Datum: the hinge axis of a grinder's handle column, and the machine's centre line.

- Job: tie two upright side plates together and carry the column's hinge plates. The side plates are 15 mm thick, 430 mm apart inside, and can be cut to suit.
- Hinge plates: two, 12 mm thick, inner faces 128 mm from the centre. They stand 56.5 mm below the axis, each with a 30 mm long tab from 40 to 70 mm ahead of it.
- A gas spring's bracket hooks round the rear edge, 28 mm ahead of the axis.
- Tank: two M6 screws, 97 mm ahead, 80 mm each side.
- Mains cable clamp: two M8 screws, 45 mm ahead, 147 and 183 mm to the left.
- Control cables: a grommet for a 25 mm hole, 53 mm ahead, 60 mm to the right.
- Load: 1500 N down, 880 mm behind the axis.
- 200 a year, outdoors and wet.

The handle load tries to twist this piece between each hinge plate and its side plate. About its middle, 69 mm ahead of the axis, the moment is 1500 × 0.95 = 1425 N m, or about 710 N m a side.

A flat bar 82 mm wide and 15 mm thick takes that. At the clamp's screw holes about 74 mm of width is left, and the shear stress is near 150 MPa. Mild steel S235 yields in shear at about 136 MPa, so the plate is S355.

It is laser-cut and then tapped; no folding is needed. A 15 mm tab at each end enters a slot in the side plate and locates the bridge for welding. Two slots, 30.2 × 12.2 mm, do the same for the hinge plates' tabs.

The M6 and M8 threads are cut straight into the plate, so no loose nuts are needed.

The part in build123d (millimetres):

```python
"""Bridge. x runs rearward and the hinge axis lies at x = 825; y = 0 is the machine's centre line, with the right side at +y; z = 0 is the plate's underside, 71.5 below the axis."""

import math
from build123d import *

TAB_PLAY = 0.2  # of a laser-cut tab in its slot; tabs are welded and dressed flush
SIDE_Y, SIDE_T = 215, 15
OUTER_Y = SIDE_Y + SIDE_T
BRIDGE_TAB = (782, 797)
QUADRANT_TAB = (755, 785)
TANK_SCREWS = [(180, 110), (728, 80)]
CLEAT_AT = (780, -165)
CLEAT_SCREW = 18
BRIDGE_WAY = (772, 60)
GROMMET_HOLE = 25
QUADRANT_Y = 128
QUADRANT_T = 12
BRIDGE_X = (715, 797)
BRIDGE_T = 15


def both(points):
    """Each point and its mirror image across the x axis."""
    return [(x, side * y) for x, y in points for side in (-1, 1)]


def rounded_path(points, closed=True):
    """Lines and arcs through corners (position, radius)."""
    spans = []
    for k, (corner, r) in enumerate(points):
        if not r:
            spans.append((corner, None, corner))
            continue
        a, b = (points[k - 1][0] - corner).normalized(), (points[(k + 1) % len(points)][0] - corner).normalized()
        half = math.radians(a.get_angle(b)) / 2
        spans.append((corner + a * (r / math.tan(half)), corner + (a + b).normalized() * (r / math.sin(half) - r), corner + b * (r / math.tan(half))))
    edges = []
    for k, (start, middle, end) in enumerate(spans):
        if middle is not None:
            edges.append(Edge.make_three_point_arc(start, middle, end))
        if closed or k + 1 < len(spans):
            edges.append(Edge.make_line(end, spans[(k + 1) % len(spans)][0]))
    return Wire(edges)


def outline(points, radius=0):
    """A face through corners (x, y) or (x, y, radius), looking up."""
    if sum(a[0] * b[1] - a[1] * b[0] for a, b in zip(points, [*points[1:], points[0]])) < 0:
        points = points[::-1]
    return Face(rounded_path([(Vector(p[0], p[1]), p[2] if len(p) > 2 else radius) for p in points]))


def rectangle(x0, x1, y0, y1, radius=0):
    return outline([(x0, y0), (x1, y0), (x1, y1), (x0, y1)], radius)


def holes(places, d, z0=-400, z1=400, plane=Plane.XY):
    with Locations(*[plane * Pos(x, y, (z0 + z1) / 2) for x, y in places]):
        Cylinder(d / 2, abs(z1 - z0), mode=Mode.SUBTRACT)


def tab_slot(x0, x1, y0, y1, play=TAB_PLAY):
    return rectangle(x0 - TAB_PLAY / 2, x1 + TAB_PLAY / 2, y0 - TAB_PLAY / 2, y1 + play - TAB_PLAY / 2)


def cut_through(faces, plane=Plane.XY, reach=40):
    extrude([plane * Pos(0, 0, -reach) * face for face in faces], amount=2 * reach, dir=plane.z_dir, mode=Mode.SUBTRACT)


SIDES = (-1, 1)
CLEAT_SCREWS = [(CLEAT_AT[0], CLEAT_AT[1] + side * CLEAT_SCREW) for side in SIDES]

with BuildPart() as bridge:
    extrude(rectangle(*BRIDGE_X, -SIDE_Y, SIDE_Y), amount=BRIDGE_T)
    extrude(rectangle(*BRIDGE_TAB, -OUTER_Y, OUTER_Y), amount=BRIDGE_T)
    cut_through([tab_slot(*QUADRANT_TAB, y, y + QUADRANT_T) for y in (-QUADRANT_Y - QUADRANT_T, QUADRANT_Y)])
    holes(both(TANK_SCREWS[1:]), 6)
    holes(CLEAT_SCREWS, 8)
    holes([BRIDGE_WAY], GROMMET_HOLE)

result = bridge.part
```
